- Backs up the anchorage of a lift cylinder on a machine's front frame.
- The frame has two upright cross plates with 165 mm between their inner faces. The cylinder's two 8 mm lugs are welded to the outside of the front plate, at 49 to 57 and 83 to 91 mm right of the middle. Their pin is 115 mm above the axis on which the axle below rocks.
- The cylinder pushes back on the front plate with up to 17.5 kN.
- Between the plates a 150 mm square axle box rocks 8° each way about that axis. A lever on it swings out to 72 mm right of the middle.
- The rear plate has a window that starts 92 mm right of the middle and reaches from 118 to 190 mm above the rocking axis.
- Steering against locked brakes also racks the two plates.
- 150 a year.

The push should go straight through to the rear plate, so the strut stands in line with a lug. Only the outer lug will do: behind the inner one the rocking lever would strike it. At 83 to 91 mm it clears the lever by about 10 mm and still lands on solid plate, but only 1 mm short of the rear window.

It is a plain laser-cut rectangle, 165 by 58 by 8 mm, welded at both ends. Its lower edge is 92 mm above the rocking axis. The tilted axle box reaches 88.5 mm there, which leaves 3.5 mm.

The cylinder alone gives 17,500 / 464 = 38 MPa. Racking is the harder case, estimated at 280 MPa and still to be measured, and it is the reason for S355.

Racking bends the strut hardest at its ends, which therefore need a fillet weld on both sides. With the rear window at 92 mm, the 1 mm of plate beside it leaves no room for the outer one along the strut's upper part. The rear plate's designer is therefore asked to start that window 100 mm right of the middle, which leaves 9 mm for a 5 mm fillet. The strut keeps its shape and place. The model below holds only the strut and lacks the rear plate and its window.

The part in CadQuery (millimetres):

```python
"""Lift strut, laid on its side: X points forward and Y up from the floor, with the rocking axis at Y = 340.
Z = 0 is its inner face, 83 mm right of the middle, and Z points to the right."""

import cadquery as cq

PLATE = 8  # thickness of the strut, the cross plates and the lugs
AXLE_X = 645
FORK = 165
WALL_X = (AXLE_X - FORK / 2 - PLATE, AXLE_X + FORK / 2)  # rear faces of the two cross plates
STRUT_Z = (432, 490)

result = (
    cq.Workplane("XY", origin=(WALL_X[0] + PLATE, STRUT_Z[0], 0))
    .rect(WALL_X[1] - WALL_X[0] - PLATE, STRUT_Z[1] - STRUT_Z[0], centered=False)
    .extrude(PLATE)
)
```
